A drone's flight controller must be shielded from rotor vibration. This part carries it, with a circuit board and a cover, on soft mounts.

Datum: x aft, y across from the centreline, mm.
- Mounts: four, M4, at x −22 and 84, y ±85; each 1.6 N/mm.
- Flight controller: two M4 screws at x −55, y ±56.
- Board: 140 × 220, centred at x 55; six M3 screws at x −10 and 120, y 0 and ±105.
- Cover: from x −90 to 176, with four M4 screws at x −60 and 120, y ±126. Its lugs reach y ±135.
- The board's leads drop down inside the cover's rear end and need at least 30 mm there.
- All that it carries weighs about 0.7 kg.
- The rotors turn at 30 Hz in hover; the whole must swing below 15 Hz.
- 30 a year.

A flat plate does the job. Laser-cut 5052 sheet, 2.28 mm thick and 232 × 292 mm, weighs about 0.4 kg. With its load that makes 1.1 kg on four mounts of 1.6 N/mm, so it bounces at √(6,400 / 1.1) / 2π = 12 Hz, well below the rotors. Here the plate's own mass helps.

Its edges follow from what stands on it. It starts at x −92, just before the cover, and reaches y ±146, outside the cover's lugs. It stops at x 140, behind the board, which leaves 34 mm inside the cover for the leads.

The M4 screws of cover and controller go into nuts pressed into 5.4 mm holes, so nobody has to reach underneath with a spanner. The board's six 4.2 mm holes take pressed standoffs. Tumbling takes the sharp edge off the cut sheet.

CAD program (build123d, mm):

```python
"""Avionics shelf."""

from build123d import *

CLINCH = {4: (5.4, 7.9, 2), 5: (6.4, 8.7, 2), 6: (8.7, 11, 4)}  # self-clinching nuts: hole, body, height
SHELF_FROM, SHELF_TO, SHELF_W, SHELF_T = -92, 140, 292, 2.28
COVER_SCREWS = [(x, y) for x in (-60, 120) for y in (-126, 126)]
DAMPER_AT = [(x, y) for x in (-22, 84) for y in (-85, 85)]
BOARD_AT = (55, 0)
BOARD_HOLES = [(x, y) for x in (-65, 65) for y in (-105, 0, 105)]
PILOT_AT = (-55, 0)
EARS = {"fuse": 96, "contactor": 72, "post": 72, "precharge": 44, "converter": 72, "tap": 44, "pilot": 112, "radio": 92, "antenna": 92, "radar": 104,
        "pump": 90, "meter": 56, "nozzle": 56, "cell": 62}  # distance between the two screws of each bought unit
EAR_T = 4


def ears(places, unit):
    """The seats of the two screws of each bought unit."""
    return [place * Pos(side * EARS[unit] / 2, 0, EAR_T) for place in places for side in (-1, 1)]


def plan(points):
    return [(p.X, p.Y) for p in (q.position if isinstance(q, Location) else q for q in points)]


PILOT = Pos(*PILOT_AT, SHELF_T) * Rot(0, 0, 90)
SHELF_SCREWS = ears([PILOT], "pilot") + [Pos(*at, SHELF_T + EAR_T) for at in COVER_SCREWS]

with BuildPart() as shelf:
    with BuildSketch():
        with Locations(((SHELF_FROM + SHELF_TO) / 2, 0)):
            RectangleRounded(SHELF_TO - SHELF_FROM, SHELF_W, 6)
        with Locations(*DAMPER_AT):
            Circle(2.25, mode=Mode.SUBTRACT)
        with Locations(*plan(SHELF_SCREWS)):
            Circle(CLINCH[4][0] / 2, mode=Mode.SUBTRACT)
        with Locations(BOARD_AT), Locations(*BOARD_HOLES):
            Circle(2.1, mode=Mode.SUBTRACT)
    extrude(amount=SHELF_T)

result = shelf.part
```
